Each wall of an insect trap is a springy film petal, and this part holds one upright. Heights z are from the bench, radii r from the trap's axis.

The film's inner face lies at r 20.5. A clamp strip presses on it from outside: 2.4 wide, narrowing from z 30.3 to 0.9 at z 33.3. Beside it the film must be free to curl. The film's lower edge is at z 10.3, with a notch in its middle 6 wide and up to z 16.6. The strip's two 0.8 studs come through at z 27.8 and 18.8 and end at r 19.1.

The hub offers a lug with its face at r 18.8, 5 wide and up to z 17. It has a hole for a 2.2 tapping screw at z 13, and a groove 1.6 wide and 1.0 deep, open at the top, with its floor at z 14.6. Below the deck at z 10 is a rim notch 2.6 wide, down to z 7.6.

During setting-up the part must slide 0.4 up or down without tilting. A cord pulls down with 2 N at r 24.2. Fifteen a year.

The lug's face and the film's face are 1.7 apart, and that is the post's thickness. I print it in PA12 powder, as key, tenon and pad come with it at no extra work.

The blade has the clamp strip's outline, 2.4 wide and narrowing to 0.9 at z 33.3. It holds the film right up to its top and leaves both sides free to curl. Two 0.9 holes take the studs with room for glue. Holes this small come out of the powder tight or partly fused, so I run a 0.9 drill through both.

Lower down a pad 5 wide bears on the lug. Its screw slot is 2.4 by 3.2, which gives the 0.4 each way. The pad stops at z 10.4, so it can drop by as much. A key 1.4 wide in the groove and a tenon down to z 8 in the notch keep the post upright while it slides.

The cord's 2 N acts 4.55 outside the blade's middle. At a stud hole, where 1.5 of width is left, that is 9.1 / (1.5 × 1.7² / 6), or about 13 MPa.

The part in FreeCAD (millimetres):

```python
"""Post. Drawn in its place in the trap: z = 0 is the bench, the trap's axis is Z, and +y points outward."""

import FreeCAD as App
import Part
from FreeCAD import Vector

FOOT_T = 3
HUB_D, HUB_H = 39, 7
DECK = FOOT_T + HUB_H
LUG_W = 5
LUG_TOP = 17
PRINT_PLAY = 0.2
GLUE_GAP = 0.05
SCREW_CLEAR = 2.4
PETAL_R, VERTEX_Z = 20.5, 33.8  # the film's inner face on the post; height of the vertex, where the film's creases meet
STUD_DROPS = (6, 15)
POST_W, POST_T = 2.4, 1.7
POST_IN = PETAL_R - POST_T
POST_SCREW_Z, PAD_TOP, TENON_H = 13, 16.4, 2
POST_SET = 0.4  # each post slides up or down so far, until its petal's lines come taut with the others'
KEY_W, KEY_H, KEY_FROM = 1.4, 0.8, 15  # with the tenon, keeps the post upright while it slides
NOSE_W, NOSE_L = 0.9, 3  # post and strip taper to hold the film at the very vertex
NOSE_Z = VERTEX_Z - 0.5
STUD_D = 0.8
OUT = Vector(0, 1, 0)


def tapered(bottom):
    """The face of a post or strip, from bottom to its nose."""
    half = [(POST_W / 2, bottom), (POST_W / 2, NOSE_Z - NOSE_L), (NOSE_W / 2, NOSE_Z)]
    return [*half, *[(-x, z) for x, z in reversed(half)]]


def slot(z, travel, width):
    """An upright slot through the post, centred at height z."""
    r, low, high = width / 2, z - travel / 2, z + travel / 2

    def at(x, z):
        return Vector(x, POST_IN, z)

    outline = Part.Wire([
        Part.LineSegment(at(r, low), at(r, high)).toShape(),
        Part.Arc(at(r, high), at(0, high + r), at(-r, high)).toShape(),
        Part.LineSegment(at(-r, high), at(-r, low)).toShape(),
        Part.Arc(at(-r, low), at(0, low - r), at(r, low)).toShape(),
    ])
    return Part.Face(outline).extrude(OUT * POST_T)


pad_h = PAD_TOP - DECK - POST_SET
pad = Part.makeBox(LUG_W, POST_T, pad_h, Vector(-LUG_W / 2, POST_IN, PAD_TOP - pad_h))
pad_corners = [
    e for e in pad.Edges
    if abs(e.CenterOfMass.z - PAD_TOP) < 1e-4 and abs(abs(e.CenterOfMass.x) - LUG_W / 2) < 1e-4
]
pad = pad.makeFillet(0.8, pad_corners)

points = [Vector(x, POST_IN, z) for x, z in tapered(DECK - TENON_H)]
blade = Part.Face(Part.makePolygon(points + points[:1])).extrude(OUT * POST_T)
foot_edge = [
    e for e in blade.Edges
    if abs(e.CenterOfMass.z - (DECK - TENON_H)) < 1e-4 and abs(e.CenterOfMass.y - PETAL_R) < 1e-4
]
blade = blade.makeChamfer(PETAL_R - HUB_D / 2 - PRINT_PLAY, foot_edge)

post = blade.fuse(pad).removeSplitter()
post = post.cut(slot(POST_SCREW_Z, 2 * POST_SET, SCREW_CLEAR))

key = Part.makeBox(KEY_W, 2 * KEY_H, LUG_TOP - KEY_FROM, Vector(-KEY_W / 2, POST_IN - KEY_H, KEY_FROM))
post = post.fuse(key).removeSplitter()

for drop in STUD_DROPS:
    post = post.cut(Part.makeCylinder(STUD_D / 2 + GLUE_GAP, 2 * PETAL_R, Vector(0, 0, VERTEX_Z - drop), OUT))

result = post
Part.show(result)
```
